A heavy-lift drone needs a three-blade propeller, 15 inches in diameter and 7 inches in pitch, that turns clockwise seen from above. It sits on a serrated aluminium face, 19 mm across, around a 6 mm shaft. That shaft stands 27 mm above the face, with M6 thread from 11.5 mm up; a washer 19 mm wide and 2 mm thick and a 7 mm nut go on top. The serrations must be able to bite into the hub. It gives 60 N at 8,200 rpm, with 1.5 N m of torque, and hovers for long spells near 6,000 rpm. Flights are outdoors in air up to 40 °C. Balance matters, and 2,000 are needed each year.

Twisted blades in 2,000 equal copies call for injection moulding. PA6-GF30 is stiff enough for the blades, yet lets the serrations bite.

Each blade lifts 20 N at about 130 mm radius, which puts 2.4 N m into its root at the hub. The section is therefore blunt and 6.6 mm thick along the shaft at its innermost station, which is 5.8 mm square to the chord, falling to 1.4 mm at the outermost, with a 0.6 mm fillet into the hub. The blade angle drops from 28° to 8.5°, and from about 75 mm radius outward it follows the 7-inch pitch. Edges keep a 0.6 mm land, where the mould parts.

The hub is 24 mm across and 13 mm high, so the washer sits above the start of the thread. Four pockets from above and four from below keep the walls around them about 1.6 to 2.8 mm thick, and 1° of draft releases them. The hub's outer side is straight. The mould parts along the blades' edges, which meet the hub at about 2 and 10 mm, so a draft that turned at 6 mm all round would hook the mould by some 0.06 mm under each leading edge and over each trailing edge. A straight side hooks nowhere. It stands at most 11 mm deep in either half of the mould, whose walls there are polished along the draw, and the nylon shrinks away from them as it cools. A 4.6 mm land in the bore is reamed to 6.02 mm and centres the propeller within 0.01 mm. Such a solid root can hide voids, so the first mouldings need cutting open and a fatigue test.

CAD program (build123d, mm):

```python
"""Propeller CW."""

import functools
import math
from build123d import *

UP = (Align.CENTER, Align.CENTER, Align.MIN)
BLADES, HUB_D, HUB_H, PROP_BORE, BORE_LAND, BORE_MOUTH, HUB_DRAFT = 3, 24, 13, 6.02, 5, 6.8, 1  # the land is reamed, and centres the hub on the shaft
BLADE = [(8, -7.5, 7.6, 28, 6.6, 6), (25, -9.9, 11.7, 26.8, 5.8, 6.5), (42, -12.9, 15.7, 25.2, 5.1, 7), (58, -14.8, 18.2, 23, 4.6, 7.3),
         (75, -15.1, 19.2, 20.3, 4.1, 7.5), (91, -14.3, 18.9, 17.3, 3.8, 7.7), (108, -13, 17.7, 14.7, 3.5, 7.8), (124, -11.6, 16, 12.8, 3.2, 7.8),
         (141, -10.2, 13.9, 11.4, 2.8, 7.8), (157, -8.8, 11.5, 10.2, 2.4, 7.8), (174, -7.4, 9, 9.3, 1.9, 7.8), (191, -6, 6.3, 8.5, 1.4, 7.8)]
BLADE_BACK, ROOT_BACK = 0.92, 0.55  # the share of the thickness that lies above the chord
ROOT_END, ROOT_FILLET = 75, 0.6  # inside this radius the aerofoil fills out into a blunt root, which a fillet blends into the hub
PROP_D, TIP_W, TIP_CORNER = 381, 7.5, 5
BLADE_LAND = 0.6  # edges keep a land for the mould's parting
POCKET_R, POCKET_D, CORING_D, POCKET_DEPTH = 7.6, 5, 3.8, 10.5


def outline(corners):
    """A face through corners (x, y, radius)."""
    with BuildSketch() as sketch:
        with BuildLine():
            Polyline(*[corner[:2] for corner in corners], close=True)
        make_face()
        for x, y, radius in corners:
            if radius:
                fillet(sketch.vertices().sort_by_distance((x, y, 0))[0], radius)
    face = sketch.face()
    return face if face.normal_at().Z > 0 else -face


def flipped(corners, sx=1, sy=1):
    return [(sx * x, sy * y, radius) for x, y, radius in corners]


def half_section(points):
    """Points (radius, z) as a face that revolves about z."""
    return Plane.XZ * outline([(r, z, 0) for r, z in points])


def blade_section(station, hand):
    """A flat-bottomed aerofoil, thickest at a third of the chord, that grows blunt toward the root; hand +1 leads toward +y."""
    r, trailing, leading, angle, thickness, height = station
    chord = [0, 0.03, 0.1, 0.2, 0.33, 0.5, 0.7, 0.85, 1]
    aerofoil = [0, 0.42, 0.76, 0.95, 1, 0.95, 0.74, 0.45, 0]
    root = [0, 0.44, 0.78, 0.96, 1, 1, 1, 0.8, 0]
    blunt = max(0, (ROOT_END - r) / (ROOT_END - BLADE[0][0]))
    fullness = [slim + blunt * (full - slim) for slim, full in zip(aerofoil, root)]
    above = BLADE_BACK + blunt * (ROOT_BACK - BLADE_BACK)

    def skin(share, land):
        ys = [leading + (trailing - leading) * s for s in chord]
        return [Vector(r, hand * y, height + y * math.tan(math.radians(angle)) + land + share * (thickness - BLADE_LAND) * f) for y, f in zip(ys, fullness)]

    back, face = skin(above, BLADE_LAND / 2), skin(above - 1, -BLADE_LAND / 2)
    knots = [math.sqrt(s) for s in chord]
    return Face(Wire([Edge.make_spline(back, parameters=knots), Edge.make_line(back[-1], face[-1]), Edge.make_spline(face, parameters=knots), Edge.make_line(face[0], back[0])]))


@functools.cache
def propeller(hand):
    lean = math.tan(math.radians(HUB_DRAFT))
    with BuildPart() as blade:
        loft([blade_section(station, hand) for station in BLADE])
        plan = [(0, PROP_D / 4, 0), (PROP_D / 4, PROP_D / 4, 0), (PROP_D / 2, TIP_W / 2, TIP_CORNER)]
        extrude(outline(plan + flipped(plan[::-1], sy=-1)), 2 * HUB_H, both=True, mode=Mode.INTERSECT)
    with BuildPart() as prop:
        # the hub's side is straight: the mould parts along the blades' sloping edges, and a draft that turned at one height would hook it
        revolve(half_section([(0, 0), (HUB_D / 2, 0), (HUB_D / 2, HUB_H), (0, HUB_H)]), Axis.Z)
        with PolarLocations(0, BLADES):
            add(blade.part)
        curves = [edge for edge in prop.edges() if edge.geom_type not in (GeomType.LINE, GeomType.CIRCLE)]
        fillet([edge for edge in curves if math.hypot(edge.center().X, edge.center().Y) < HUB_D / 2 + ROOT_FILLET], ROOT_FILLET)
        with Locations(Rot(180, 0, 0)):
            CounterSinkHole(PROP_BORE / 2, BORE_MOUTH / 2, counter_sink_angle=90)
        with Locations((0, 0, BORE_LAND)):
            Cone(PROP_BORE / 2, PROP_BORE / 2 + lean * (HUB_H - BORE_LAND), HUB_H - BORE_LAND, align=UP, mode=Mode.SUBTRACT)
        with Locations((0, 0, HUB_H - POCKET_DEPTH)), PolarLocations(POCKET_R, 4):
            Cone(POCKET_D / 2 - lean * POCKET_DEPTH, POCKET_D / 2, POCKET_DEPTH, align=UP, mode=Mode.SUBTRACT)
        with PolarLocations(POCKET_R, 4, start_angle=45):  # cored from below for even walls
            Cone(CORING_D / 2, CORING_D / 2 - lean * POCKET_DEPTH, POCKET_DEPTH, align=UP, mode=Mode.SUBTRACT)
    return prop.part


result = propeller(-1)
```
